Two of these jaws bite plastic sprues, 2 to 10 mm thick, and drag them out of a mould toward the gripper's head. Datum: the pivot axis; x outward, z to the tip, jaw closed.

- Pivot: 4 mm pin in a bush 4 x 5.5 x 10. The jaw opens 11°.
- Slot: 12 mm wide, ending at z = 13.5. The jaw must reach 30 mm beyond.
- Biting plane: x = -8.5.
- Roller: 7 x 6 mm, on a pressed 2.5 x 11.8 mm axle at x = -1, z = -17. A 15° wedge ramp bears on its inner side with up to 272 N.
- Opening spring: 5.5 mm outside, at z = 7, square to the centre plane when open.
- Fixed bridge: reaches x = -3.5, from z = 4.3 to 11.5.

Loads: up to 90 N bite at z = 33; 250 N sideways at z = 44. Release agent is present. 2,000 a year.

The pull decides the teeth. Nine saw teeth at 3.6 mm pitch have square flanks facing the head, so a sprue slipping toward the tip runs into them. The gullets are straight cuts, 1.9 mm deep, made with one angle cutter.

Stainless 420 resists release agent and takes induction hardening on the teeth. The outline is milled from square bar and the sides are ground to 11.9 mm, which leaves 0.1 mm of play in the slot.

A length of 46.5 mm gives 33 mm beyond the slot. The back tapers at 16° to a slim tip. A notch down to x = -2.7 clears the bridge by 0.8 mm. At its front end the sideways load gives 250 x 31 / 201 mm³ = 39 MPa.

The spring's seat is drilled into the notch's floor, tilted 11° so that it lies level when the jaw is open. In the tail, a 6.2 mm pocket leaves 2.85 mm on each side to hold the axle.

The part in build123d (millimetres):

```python
"""Jaw."""

from math import radians, tan
from build123d import *

BREAK = 0.3  # chamfer of edges and lead-ins
PIVOT_X = 8.5
PIN_D = 4
JAW_W = 11.9  # 0.1 of side play in the slot
JAW_SWING = 11  # degrees from open until the teeth meet, parallel
JAW_L, TAIL_L, TAIL_CHAMFER = 46.5, 21, 2.4
BACK_X, SHOULDER_Z, BACK_SLOPE = 8.7, 3, 16
TIP_R, SHOULDER_R, JAW_EDGE = 2, 5, 0.3
TEETH, TOOTH_PITCH, FIRST_TOOTH_Z = 9, 3.6, 15
TOOTH_FLANK, TOOTH_LAND = 30, 0.3  # the steep flank is square, and faces the head
NOTCH_X, NOTCH_Z, NOTCH_R = -2.7, 13, 0.5  # clears the bridge
NOTCH_W = 10.5  # leaves room for the jaw spring, which bows toward the pivots as the jaws close
BELLY_X = -6  # inner face, where it runs into the notch
LUG_X, LUG_Z, HEEL_X = -4, -18, -2  # inner corner of the tail, clear of the wedge
PIVOT_BUSH = dict(bore=PIN_D, outer=5.5, length=10)  # ISO 3547 bush in an H7 seat
ROLLER_X, ROLLER_Z = -1, -17
ROLLER_D = 7
AXLE_HOLE_D = 2.48
FORK_W, FORK_PLAY = 6.2, 0.5  # pocket for the roller
SEAT_D, SEAT_X, SEAT_Z = 5.8, 1, 7  # spring seat in the notch's floor, level while the jaws are open
DRILL_POINT = 118
CREST_X = -PIVOT_X
TOOTH_DEPTH = (TOOTH_PITCH - TOOTH_LAND) * tan(radians(TOOTH_FLANK))
CRESTS = [FIRST_TOOTH_Z + k * TOOTH_PITCH for k in range(TEETH)]
TIP_X = BACK_X - (JAW_L - SHOULDER_Z) * tan(radians(BACK_SLOPE))
JAW_OUTLINE = [(HEEL_X, -TAIL_L, 0), (BACK_X - TAIL_CHAMFER, -TAIL_L, 0), (BACK_X, TAIL_CHAMFER - TAIL_L, 0),
               (BACK_X, SHOULDER_Z, SHOULDER_R), (TIP_X, JAW_L, TIP_R), (CREST_X, JAW_L, 0), (CREST_X, NOTCH_Z, 0),
               (BELLY_X, NOTCH_Z - NOTCH_W / 2, 0), (LUG_X, LUG_Z, 0)]
JAW_HOLES = [(0, 0, PIVOT_BUSH["outer"]), (ROLLER_X, ROLLER_Z, AXLE_HOLE_D)]  # pivot bush and roller axle: x, z, diameter
FORK_FLOOR_X = ROLLER_X + ROLLER_D / 2 + FORK_PLAY
FORK_END_Z = ROLLER_Z + ROLLER_D / 2 + FORK_PLAY  # centre of its round end


def point_length(d):
    """Length of a twist drill's point."""
    return d / 2 / tan(radians(DRILL_POINT / 2))


with BuildPart() as jaw:
    with BuildSketch(Plane.XZ) as outline:
        Polygon(*[(x, z) for x, z, _ in JAW_OUTLINE], align=None)
        for x, z, radius in JAW_OUTLINE:
            if radius:
                fillet(outline.vertices().sort_by_distance((x, z))[0], radius)
    extrude(amount=JAW_W / 2, both=True)
    # Eased edges, except along the teeth; at the tail they lead the jaw into its slot
    sides = jaw.faces().filter_by(Plane.XZ)
    rim = [edge for edge in sides.edges() if edge.center().X > BELLY_X or edge.center().Z > CRESTS[-1]]
    chamfer(rim, JAW_EDGE)
    # Saw teeth: a gullet behind each crest, and one that runs out at the tip
    with BuildSketch(Plane.XZ):
        with Locations(*[(CREST_X, z) for z in CRESTS + [CRESTS[-1] + TOOTH_PITCH]]):
            Polygon((0, 0), (0, TOOTH_LAND - TOOTH_PITCH), (TOOTH_DEPTH, 0), align=None)
        with Locations((NOTCH_X, NOTCH_Z)):
            RectangleRounded(JAW_W, NOTCH_W, NOTCH_R, align=(Align.MAX, Align.MAX))
    extrude(amount=JAW_W, both=True, mode=Mode.SUBTRACT)
    # Pocket for the roller
    with BuildSketch(Plane.YZ.offset(FORK_FLOOR_X)):
        SlotCenterPoint((0, -TAIL_L), (0, FORK_END_Z), FORK_W)
    extrude(amount=-JAW_W, mode=Mode.SUBTRACT)
    # Bush seat and axle hole, each with a lead-in on both sides
    for side in (-1, 1):
        for x, z, d in JAW_HOLES:
            with Locations(Plane((x, side * JAW_W / 2, z), z_dir=(0, side, 0))):
                CounterSinkHole(d / 2, d / 2 + BREAK, JAW_W / 2, counter_sink_angle=90)
    # Drilled seat for the opening spring
    seat = Plane.XZ.rotated((0, -JAW_SWING, 0))
    with BuildSketch(seat):
        with Locations((SEAT_X, SEAT_Z)):
            Polygon((-SEAT_D, 0), (point_length(SEAT_D), 0), (0, SEAT_D / 2), (-SEAT_D, SEAT_D / 2), align=None)
    revolve(axis=Axis(seat.from_local_coords((0, SEAT_Z)), seat.x_dir), mode=Mode.SUBTRACT)

result = jaw.part
```
